Design the part that takes an extruder screw's thrust and carries its drive above the feed throat. The melt pushes the screw up with 3.1 kN (100 bar on a 20 mm bore); the drive gives 29 N m. From the throat's top, a 7204 bearing sits at 10 to 24 mm, on a 47 mm centring ring, and the screw ends at 52 mm. A 32 mm sleeve joins it to the reducer's shaft, which hangs 35 mm below the reducer. The reducer stands on a 10 mm flange with 4 mm dowel holes 72 mm apart. Throat threads and flange holes are for M6, on 52 x 76 mm. Two terminal blocks hang on the left, 31 mm behind and 20 mm before the axis, with holes 12 and 68 mm up. The rear one carries 230 V, and its 24 x 68 mm base is the part's earth. A chute starts 35 mm to the right. Expect 120 °C. We need 120 a year.

The part must carry 3.1 kN upward and keep screw and drive on one axis. It is milled from 6061-T6 bar, half from each end, and anodised black except under the rear terminal block.

A 47 mm seat, 24 mm deep from below, takes both centring ring and bearing. The bearing pushes on the shoulder where the bore narrows to 40 mm: 3100 / (π/4 x (47² - 40²)) = 6.5 MPa. That bore leaves 4 mm round the sleeve.

The height of 80 mm and the flange put the reducer at 90 mm, so its 35 mm shaft ends 3 mm above the screw.

Long screws from flange to throat, in four 6.6 mm holes, carry the thrust at 785 N each, so it loads no thread here. Two dowels 72 mm apart can take the drive's reaction: 29 / 0.072 = 400 N each. The 70 x 90 mm body leaves 11.5 mm beside the seat, and has M4 threads for the terminal blocks.

Anodised all over, the part has no sure earth beside 230 V, as the oxide insulates it from the rear block's base. So the 24 x 68 mm under that base is masked and stays bare, and the block's two screws press metal on metal. This costs a masking step on each part.

The model, in CadQuery:

```python
"""Thrust housing."""

import cadquery as cq

SIDES = (-1, 1)
CLEARANCE = {3: 3.4, 4: 4.5, 5: 5.5, 6: 6.6, 8: 9}
LEAD = 0.5  # the lead-in of seats, pilots and shaft ends
EAR = 7
TERMINAL_BLOCKS = {"Heater terminals": 42, "Head terminals": 42}  # height
HEAD_BLOCK_YS = {"Heater terminals": 31, "Head terminals": -20}  # 230 V and 24 V stand 9 apart, with the earth way between them
BEARING = {"6001": (12, 28, 8, 17.1), "6002": (15, 32, 9, 20.4), "7002 pair": (15, 32, 18, 23), "7204": (20, 47, 14, 30)}  # bore, outside, width, over the inner ring
SEAT_GRIP = 0.02
BARREL_TOP = 249
BREAK_T = 12
THROAT_Z = BARREL_TOP + BREAK_T
THROAT_H = 80
HOUSING_W, HOUSING_D, HOUSING_H, TIE_PITCH = 70, 90, 80, (52, 76)
HOUSING_Z = THROAT_Z + THROAT_H
THRUST_Z = HOUSING_Z + 10
SLEEVE_Z = THRUST_Z + BEARING["7204"][2]
DOWEL_D = 4
DOWEL_L = 12
DOWEL_PITCH = 72
REDUCER_SPIGOT = 40


def bearing_seat(number):
    """Bore and depth of the seat of a bearing's outer ring."""
    return BEARING[number][1] - SEAT_GRIP, BEARING[number][2]


def ears(centre, h):
    """The screws above and below a unit that is h high."""
    return [(centre[0], centre[1] + s * (h / 2 + EAR)) for s in SIDES]


housing = (
    cq.Workplane("XY")
    .box(HOUSING_W, HOUSING_D, HOUSING_H, centered=(True, True, False))
    .edges("|Z")
    .fillet(3)
)

# housing seat 7204: the melt's thrust bears on its shoulder
seat = cq.Workplane("XY").circle(bearing_seat("7204")[0] / 2).extrude(SLEEVE_Z - HOUSING_Z)
housing = (
    housing.cut(seat)
    .faces("<Z")
    .edges(cq.selectors.RadiusNthSelector(-1))
    .chamfer(LEAD)
)

spigot_bore = cq.Workplane("XY").circle(REDUCER_SPIGOT / 2).extrude(HOUSING_H)
tie_holes = (
    cq.Workplane("XY")
    .rarray(*TIE_PITCH, 2, 2)
    .circle(CLEARANCE[6] / 2)
    .extrude(HOUSING_H)
)
dowel_holes = (
    cq.Workplane("XY", origin=(0, 0, HOUSING_H))
    .pushPoints([(0, s * DOWEL_PITCH / 2) for s in SIDES])
    .circle(DOWEL_D / 2)
    .extrude(-(DOWEL_L - 3))
)
# the 24 x 68 under the heater terminals' base is masked and stays bare of anodising: it earths the part
block_holes = (
    cq.Workplane("YZ", origin=(-HOUSING_W / 2, 0, 0))
    .pushPoints([q for block, y in HEAD_BLOCK_YS.items() for q in ears((y, HOUSING_H / 2), TERMINAL_BLOCKS[block])])
    .circle(4 / 2)
    .extrude(7)
)

result = housing.cut(spigot_bore).cut(tie_holes).cut(dowel_holes).cut(block_holes)
```
